The thumb of a child's prosthetic hand has one joint beyond its base, and the tendon that closes the thumb must end on the segment in front of it. That joint is a 2.5 mm pin in a fork 8.6 mm wide with cheeks of 8 mm radius; counting angles from forward to up, a stop fills 90 to 138° beyond 3.6 mm, but its front is cut back to a V-shaped seam, 3 mm behind the pin at the cheeks and 1.2 mm in the middle, and a 1.21 mm link ends on a 2 mm pin 4 mm out at -55°. The 0.6 mm tendon comes in 6.4 mm below the pin, 2.2 mm beside the middle plane, with 107 N at most, and a clinic must be able to release it. At the joint the thumb is 17.6 mm wide and 16 high; it ends 23 mm further on, bears a nail 10.1 × 10.9 mm, bends about 90° and gets sweaty, and one goes into each of 100 hands a year.

This piece is both a sculpted thumb end and the lever that the tendon pulls. I print it in PA12 powder; the tongue's bore and the link pin's hole are reamed.

The tendon lies in a 1.2 mm groove round the tongue. At 107 N and 6.4 mm it turns the joint with 0.68 N m. The groove's bottom is 6.1 mm from the joint and the link pin's hole ends at 5, so 1.1 mm of nylon stays between them. The link has its own 1.6 mm slit in the middle plane.

The groove ends at a 1.5 mm cross pin for the tendon's eye, 9.6 mm from the joint. There it is clear of the 8 mm cheeks, and a 1 mm hole opposite lets a punch drive it out.

The tongue is 8.2 mm wide, bored 2.6 mm, with a notch that meets the fork's stop when the thumb is straight. In front the pad closes in a dome, and the nail lies on a flat sloped 12°, with 0.2 mm round it.

The model, in CadQuery:

```python
"""Thumb tip."""

from math import cos, radians, sin, tan
import cadquery as cq

GAP = 0.4  # between printed faces that move
FIT = 0.2  # between printed faces that are pushed together
STOP_HUB = 3.3

# the joint
R, W, TONGUE, WIDE = 8, 8.8, 6.5, 8.2
PIN_D, TRAVEL = 2.5, 90
DEEP_LIP = (90, 138)
CRANK_R, CRANK_ANGLE, CRANK_PIN_D = 4, -55, 2
LENGTH = 23

FULLNESS = 2.2  # of a finger's section; 2 is an ellipse
LEAD_IN = 0.4  # on a tongue's flanks, which are its joint's thrust faces
SHOULDER, VEE = 3, 1.8  # behind the pin the fork's lip meets the tongue's shoulder, in a seam that points toward the fingertip
CROWN = 0.3  # a cheek's radius falls by this share toward the side
FACET_LOW, FACET_LEAN = 0.4, 35  # the facets on the palm's side of each joint begin at this share of its half thickness
CREASE_D, CREASE_DEEP = 1, 0.3  # the skin's folds over the joints, and the cuticles
PIN_PLAY, PUNCH_D = 0.1, 1  # a joint pin's play in the tongue; the hole for a punch at a pin's far end
LINK_RIM = 0.9
LINK_SLIT, LINK_ROOM = 1.6, LINK_RIM + 0.3  # the links lie in the digit's middle plane, so that their pins bear evenly
TENDON_D = 0.6
QUADRANT, QUADRANT_Y, QUADRANT_W, TENDON_PIN_D = 0.8, -2.2, 1.2, 1.5  # the tendon's groove in the second tongue, at this share of its half thickness
TENDON_SEAT = 4.6
NAIL_L = 1.15
NAIL_END = 0.93


def polar(r, angle):
    return r * cos(radians(angle)), r * sin(radians(angle))


def rod(start, end, d):
    start, end = cq.Vector(*start), cq.Vector(*end)
    return cq.Solid.makeCylinder(d / 2, (end - start).Length, start, end - start)


def drilled(start, end, d):
    """A blind hole with its 118 degree point."""
    point = cq.Solid.makeCone(d / 2, 0, 0.3 * d, cq.Vector(*end), cq.Vector(*end) - cq.Vector(*start))
    return cq.Workplane(obj=rod(start, end, d)).union(cq.Workplane(obj=point))


def oval(angle, fullness):
    u, v = polar(1, angle)
    return polar((abs(u) ** fullness + abs(v) ** fullness) ** (-1 / fullness), angle)


def section(points):
    """A closed, smooth outline through a ring of points, as two splines that meet tangentially."""
    cut = len(points) // 4
    first, second = (points[1] - points[-1]) * 0.5, (points[cut + 1] - points[cut - 1]) * 0.5
    runs = ((points[:cut + 1], [first * 0.98, second * 0.98]), (points[cut:] + points[:1], [second, first]))
    return cq.Wire.assembleEdges(
        [cq.Edge.makeSpline(run, tangents=ways, parameters=list(range(len(run))), scale=False) for run, ways in runs])


def lofted(rings, count):
    """A smooth solid through rings of points. It is lofted through evenly spaced sections that never overshoot the rings."""
    steps = [sum((q - p).Length for p, q in zip(a, b)) / len(a) for a, b in zip(rings, rings[1:])]
    rates = [[(q - p) * (1 / h) for p, q in zip(a, b)] for a, b, h in zip(rings, rings[1:], steps)]

    def mean(p, q):
        return cq.Vector(*(2 * a * b / (a + b) if a * b > 0 else 0 for a, b in zip(p.toTuple(), q.toTuple())))

    slopes = [rates[0], *([mean(p, q) for p, q in zip(a, b)] for a, b in zip(rates, rates[1:])), rates[-1]]
    sections = []
    for i in range(count):
        s, k = i * sum(steps) / (count - 1), 0
        while k < len(steps) - 1 and s > steps[k]:
            s, k = s - steps[k], k + 1
        t, h = s / steps[k], steps[k]
        points = [a * ((1 + 2 * t) * (1 - t) ** 2) + p * (t * (1 - t) ** 2 * h) + b * (t * t * (3 - 2 * t)) + q * (t * t * (t - 1) * h)
                  for a, b, p, q in zip(rings[k], rings[k + 1], slopes[k], slopes[k + 1])]
        sections.append(section(points))
    return cq.Workplane(obj=cq.Solid.makeLoft(sections))


def digit_point(row, angle):
    """On the skin of a row of x, half width, z below and z above."""
    (x, w, z0, z1), (u, v) = row, oval(angle, FULLNESS)
    return cq.Vector(x, w * u, (z0 + z1) / 2 + (z1 - z0) / 2 * v)


def tip_body():
    """A fingertip: the back falls away under the nail, and the pad closes in a dome."""
    dome = 1.2 * R
    rows = [(-R - 1, 1.02 * W, -1.03 * R, 1.03 * R), (0, W, -R, R), (LENGTH - dome, 0.86 * W, -0.9 * R, 0.72 * R)]
    for angle in (20, 40, 55, 70, 83):
        share, ahead = polar(1, angle)
        rows.append((LENGTH - dome * (1 - ahead), 0.83 * W * share, -0.86 * R * share, 0.66 * R * share))
    return lofted([[digit_point(row, 180 - 22.5 * k) for k in range(16)] for row in rows], 22)


def on_skin(body, start, heading):
    """Where a line from inside a sculpted body meets its skin."""
    line = cq.Edge.makeLine(start, start + heading * (5 * R))
    return max((v.Center() for v in line.intersect(body.val()).Vertices()), key=lambda point: point.dot(heading))


def crease(body, x, bow):
    """A fold across a digit's back. Its ends sweep forward by bow, and run out of the skin."""
    points = []
    for share in (-1, -0.67, -0.33, 0, 0.33, 0.67, 1):
        out = cq.Vector(0, *polar(1, 90 + 70 * share))
        points.append(on_skin(body, cq.Vector(x + bow * share ** 2, 0, 0), out) + out * (CREASE_D / 2 - CREASE_DEEP * (1 - 1.5 * share ** 4)))
    path = cq.Edge.makeSpline(points)
    start = cq.Plane(origin=path.startPoint(), normal=path.tangentAt(0))
    return cq.Workplane(start).circle(CREASE_D / 2).sweep(cq.Wire.assembleEdges([path]), transition="transformed")


def arc_outline(r, start, end, corners, y=0):
    """An arc about the pin from one angle to another, closed through the corners."""
    return (
        cq.Workplane("XZ", origin=(0, y, 0))
        .moveTo(*polar(r, start))
        .threePointArc(polar(r, (start + end) / 2), polar(r, end))
        .polyline(corners, includeCurrent=True)
        .close()
    )


def before_seam():
    """All that lies above the pin and in front of the seam between lip and shoulder."""
    half = (WIDE + GAP) / 2
    plan = [(-SHOULDER, -half), (VEE - SHOULDER, 0), (-SHOULDER, half), (1, half), (1, -half)]
    return cq.Workplane("XY").polyline(plan).close().extrude(3 * R)


def seam_line():
    """A strip along that seam; the shoulder's edge is let down under it."""
    return (
        cq.Workplane("XY")
        .box(SHOULDER + 1, WIDE + GAP, 2 * R - 1, centered=(False, True, False))
        .translate((-SHOULDER - 1, 0, 1))
        .cut(before_seam().translate((GAP, 0, 0)))
    )


def stop_wedge(sweep):
    """A fork's back-stop. Swept through the joint's travel, it is the notch in the tongue."""
    start, end = DEEP_LIP[0], DEEP_LIP[1] + sweep
    corners = [polar(2 * R, angle) for angle in (end, (start + end) / 2, start)]
    return arc_outline(STOP_HUB, start, end, corners).extrude(W, both=True)


def beside_tongue():
    """Room for the two cheeks through the whole travel, and the facets below them."""
    far, end, low = 3 * R, TRAVEL - 86, FACET_LOW * R
    outlines = []
    for share in (-1.25, 0, 1.25):
        r = R * (1 - CROWN * share ** 2) + 0.2 + GAP  # the cheeks' radius falls toward both sides
        x, z = polar(r, end)
        knee = x + (low + z) * tan(radians(end))
        corners = [(knee, -low), (knee + (far - low) * tan(radians(FACET_LEAN)), -far), (-far, -far), (-far, far), (polar(r, 59)[0], far)]
        outlines.append(arc_outline(r, 59, end, corners, -share * W).val())
    return cq.Workplane(obj=cq.Solid.makeLoft(outlines)).cut(cq.Workplane("XY").box(4 * far, WIDE, 4 * far))


def behind_tongue():
    """All that lies behind the round tongue, whose edges are chamfered, and behind its shoulder."""
    far, half = 2 * R, WIDE / 2 + 0.05
    outlines = []
    for y, less in ((-half, LEAD_IN), (LEAD_IN - half, 0), (half - LEAD_IN, 0), (half, LEAD_IN)):
        r = TONGUE - less
        x, z = polar(r, 245)
        corners = [(far, z - (far - x) * tan(radians(25))), (-far, -far), (-far, far), (0, far)]
        outlines.append(arc_outline(r, 90, 245, corners, -y).val())
    return cq.Workplane(obj=cq.Solid.makeLoft(outlines, True)).cut(before_seam())


def crank_slit():
    """Room for the far end of a link as it swings about its crank pin."""
    far, (x, z) = 2 * R, polar(CRANK_R, CRANK_ANGLE)
    room = CRANK_PIN_D / 2 + LINK_ROOM
    corners = [(-x, 0.5 - z), (-far - x, 0.6 * far - z), (-far - x, -far), (room, -far)]
    return arc_outline(room, 0, 70, corners).extrude(LINK_SLIT / 2, both=True).translate((x, 0, z))


def quadrant_slit():
    """The groove in which a tendon runs round the second tongue and up to its pin."""
    # to the middle of the tendon, which passes outside the crank pin's seat
    r = max(QUADRANT * R, CRANK_R + CRANK_PIN_D / 2 + LINK_RIM)
    far, (x, z) = 2 * R, polar(R + 1.6, 18)
    corners = [(x - 1.6, z + 0.4), (x - 0.8, z + 1.6), (x + 0.8, z + 1.6), (x + 1.6, z + 0.4), (r + 1.5, -far), (-r, -far)]
    return arc_outline(r - TENDON_D / 2, 225, 345, corners, QUADRANT_Y).extrude(QUADRANT_W / 2, both=True)


def nail_prism(grow=0):
    """The room above the sloping flat on which a nail is bonded."""
    return (
        cq.Workplane("XY")
        .rect(NAIL_L * W + 2 * grow, 1.24 * W + 2 * grow)
        .extrude(R)
        .edges("|Z")
        .fillet(0.52 * W + grow)
        .rotate((0, 0, 0), (0, 1, 0), 12)
        .translate((NAIL_END * LENGTH - NAIL_L * W / 2, 0, 0.25 * R))
    )


cuticle = NAIL_END * LENGTH - NAIL_L * W - 1.2
body = tip_body()

# crease, tongue and stop
part = (
    body.cut(crease(body, cuticle, 2))
    .cut(behind_tongue())
    .cut(beside_tongue())
    .cut(seam_line().cut(body.translate((0, 0, -CREASE_DEEP))))
    .cut(stop_wedge(TRAVEL + 4).cut(before_seam().translate((0, 0, STOP_HUB - 1))))
)

# the joint pin's hole, and the ends of link and tendon
part = part.cut(rod((0, -2 * W, 0), (0, 2 * W, 0), PIN_D + PIN_PLAY)).cut(crank_slit()).cut(quadrant_slit())

# The fork's cheeks shut the crank pin in.
x, z = polar(CRANK_R, CRANK_ANGLE)
part = part.cut(rod((x, -WIDE / 2 - FIT, z), (x, WIDE / 2 + FIT, z), CRANK_PIN_D))

# The tendon's pin has a blind seat, with a small hole through which the pin can be punched out.
x, z = polar(R + 1.6, 18)
part = part.cut(drilled((x, -W - 1, z), (x, TENDON_SEAT, z), TENDON_PIN_D))
part = part.cut(rod((x, TENDON_SEAT, z), (x, W + 1, z), PUNCH_D))

result = part.cut(nail_prism(FIT))
```
